- The turning body of a wheel motor: it holds the magnets, closes their flux, and joins tyre and covers. Levels are from its middle.
- Twenty flat magnets, 25 x 9 x 2, go inside. Their inner faces must lie 32.2 from the axis; each gives about 0.8 T.
- Two covers bear on its ends at ±16. Each has a spigot 68.96 across and 3 long, and six countersunk 3.4 holes on a 74 circle for M3 x 8 screws, whose tips reach 5.2 past the joint.
- An O-ring on each spigot, at ±14.5, seals against the inside. Water may stand round the screws.
- The tyre is bonded outside; it needs at least 8 mm of rubber below a 101.6 tread.
- Loads: 500 N on the wheel, 3.2 N m.
- 20,000 a year, at a tight price.

Magnets need iron behind them, and the covers need threads, so one steel part does both. It is S235 tube, turned in one chucking so that bore and outside run true, then drilled, tapped and zinc plated.

A 69 bore puts the corners of a flat 9 x 2 block against the wall with its inner face at 32.2. The same plain bore centres both spigots with 0.04 play. Its ends have 0.4 chamfers, which lead the O-rings in.

The outside is 84, leaving 8.8 for rubber. That makes the wall 7.5 thick. Half a magnet's flux would need only about 2.5 mm at 1.5 T; the rest gives room for the screws on their 74 circle.

Each end has six M3 threads, 6.5 deep in holes drilled 8.5, so the screws hold over about 5 mm of steel. The holes are blind: water that gets past a screw head stays out of the motor.

The part in CadQuery (millimetres):

```python
"""Rotor ring. The magnets' back iron, tapped for a cover at each end."""

import math
import cadquery as cq

RING_D, RING_BORE, RING_L, RING_CHAMFER = 84, 69, 32, 0.4
SCREWS = 6
SCREW_CIRCLE = 74
SCREW_D = 3
TAP_DRILL, TAP_DEPTH, DRILL_DEPTH, TAP_MOUTH = 2.5, 6.5, 8.5, 3.4
RING_END = RING_L / 2


def tan(degrees):
    return math.tan(math.radians(degrees))


point = DRILL_DEPTH + TAP_DRILL / 2 / tan(70)
tapped = (
    cq.Workplane("XZ")
    .polyline([(0, 0), (0, -point), (TAP_DRILL / 2, -DRILL_DEPTH), (TAP_DRILL / 2, -TAP_DEPTH), (SCREW_D / 2, -TAP_DEPTH),
               (SCREW_D / 2, (SCREW_D - TAP_MOUTH) / 2), (TAP_MOUTH / 2, 0)])
    .close()
    .revolve(360, (0, 0), (0, 1))
)

ring = (
    cq.Workplane("XY")
    .circle(RING_D / 2)
    .circle(RING_BORE / 2)
    .extrude(RING_L / 2, both=True)
    .edges("%CIRCLE")
    .edges(cq.selectors.RadiusNthSelector(0))
    .chamfer(RING_CHAMFER)
)
for end in (1, -1):
    screws = (
        cq.Workplane(cq.Plane((0, 0, end * RING_END), (1, 0, 0), (0, 0, end)))
        .polarArray(SCREW_CIRCLE / 2, 0, 360, SCREWS)
        .eachpoint(lambda loc: tapped.val().moved(loc), True)
    )
    ring = ring.cut(screws)

result = ring
```
